Each leg of a control cabinet's stand, a 60 mm square steel tube, needs a foot that spreads its load on a concrete floor and takes one M12 floor anchor. The cabinet puts about 320 N on each leg, and the anchor must stop it tipping when pushed; a socket has to reach the anchor nut beside the leg, on the outward side. The floor is often wet, and 800 are needed a year.

A flat plate welded under the leg does both jobs. It is cut by laser from 6 mm S235, 111 × 72 mm, and painted with the stand.

On three sides it stands 6 mm proud of the 60 mm leg, just enough for a fillet weld. On the fourth it runs out 45 mm to take the anchor. The hole is 13.5 mm across, with its centre 24 mm from the leg's face. An M12 washer has a radius of 12 mm, so washer and socket both clear the leg and its weld. Beyond the hole there is 14 mm of plate to the edge.

The plate is symmetrical about the line through leg and anchor. The same piece therefore serves left and right.

The model, in CadQuery:

```python
"""Stand foot."""

import cadquery as cq

CLEAR = {5: 5.5, 6: 6.6, 8: 9, 10: 11, 12: 13.5, 16: 17.5}  # ISO 273 medium
TAB = 6


def oblong(x0, x1, y0, y1, r=3):
    return (
        cq.Workplane("XY")
        .center((x0 + x1) / 2, (y0 + y1) / 2)
        .rect(abs(x1 - x0), abs(y1 - y0))
        .extrude(TAB)
        .edges("|Z")
        .fillet(r)
    )


result = (
    oblong(-36, 75, -36, 36, 6)
    .faces(">Z")
    .workplane(origin=(0, 0, 0))
    .pushPoints([(54, 0)])
    .hole(CLEAR[12])
)
```
